The plate joins a job holder and its clamp to a moving table, and comes off as one unit when the job changes. Origin: the table's middle; +x is toward the clamp.
- Table: 146 wide, y −95 to 105. Two 6 mm dowels stand 6 proud at (0, ±62.5). M4 threads at x −68 and 51, y −78 and 70.
- Holder: on top, y −149 to 140, held from below by M5 countersunk screws at x −53.5 and 4.5, y −125, 0 and 120.
- Clamp cylinder: 36 square, centre (53, −5), four M3 screws at ±14, pulling 168 N. They end in a steel nut plate, 36 square and 3 thick, which may not touch the table.
- A tool presses down with 90 N as far out as y −137.
- Room: 90 either side. Keep it light: the table accelerates with it.
- 300 a year.

The holder is longer than the table, so the plate overhangs. At the table's front edge the tool's push gives 90 × 42 = 3.8 N m. On a section 148 × 8 mm that is 2.4 MPa, little enough for phenolic laminate. At 8 mm thickness it weighs 0.55 kg, about half as much as aluminium, and needs no finish. The size is 148 × 330.

Laminate holds small threads poorly, so every screw passes through. The clamp's nut plate lies in a pocket 36.6 square and 3.6 deep in the underside, 0.6 clear of the table. The 4.4 mm of laminate above it is only squeezed.

The underside is milled first, with pocket, countersinks and the two dowel holes reamed to 6.03, so holder and clamp refer to the same holes that find the table. From above come the counterbores for four M4 screws, sunk 4.2 deep so the heads lie flush.

The model, in OpenSCAD:

```openscad
// Right fixture plate.

$fn = 96;
eps = 0.01;

function grid(xs, ys) = [for (x = xs, y = ys) [x, y]];
function pair(half, middle = 0) = [middle - half, middle + half];

M3_CLEAR = 3.4;
M4_CLEAR = 4.5;
M5_CLEAR = 5.5;
M4_COUNTERBORE = 7.5;
SUNK_HEAD = 2.24;  // head across, over the thread: ISO 10642
DOWEL_SLIP = 6.03;
TABLE_DOWELS = grid([0], pair(62.5));
FIXTURE = [148, 330];
FIXTURE_T = 8;
FIXTURE_SCREWS = grid([-68, 51], [-78, 70]);
NEST_X = -24.5;
NEST_SCREWS = grid(pair(29, NEST_X), [-125, 0, 120]);
CYLINDER_AT = [53, -5];
CYLINDER_W = 36;
CYLINDER_SCREWS = grid(pair(14), pair(14));
NUT_PLATE_DEEP = 3.6;

module at(points) {
    for (p = points) translate(p) children();
}

module rounded_rectangle(size, radius) {
    offset(r = radius) square([size[0] - 2 * radius, size[1] - 2 * radius], center = true);
}

// Hole through the whole plate.
module drilled(d) {
    translate([0, 0, -eps]) cylinder(h = FIXTURE_T + 2 * eps, d = d);
}

// Through hole with the screw head sunk into the top face.
module counterbored(d, head_d, head) {
    drilled(d);
    translate([0, 0, FIXTURE_T - head]) cylinder(h = head + eps, d = head_d);
}

// Through hole with a 45 degree cone that opens at the bottom face.
module coned(small, large) {
    drilled(small);
    translate([0, 0, -eps])
        cylinder(h = (large - small) / 2 + 2 * eps, r1 = large / 2 + eps, r2 = small / 2 - eps);
}

module right_fixture_plate() {
    difference() {
        linear_extrude(FIXTURE_T) rounded_rectangle(FIXTURE, 2);

        at(FIXTURE_SCREWS) counterbored(M4_CLEAR, M4_COUNTERBORE, 4.2);

        translate(CYLINDER_AT) {
            // for the nut plate
            translate([0, 0, -eps])
                linear_extrude(NUT_PLATE_DEEP + eps)
                    rounded_rectangle([CYLINDER_W + 0.6, CYLINDER_W + 0.6], 4.3);
            at(CYLINDER_SCREWS) drilled(M3_CLEAR);
        }

        // A fitting bore with its lead-in.
        at(TABLE_DOWELS) coned(DOWEL_SLIP, DOWEL_SLIP + 0.8);

        at(NEST_SCREWS) coned(M5_CLEAR, SUNK_HEAD * 5);
    }
}

right_fixture_plate();
```
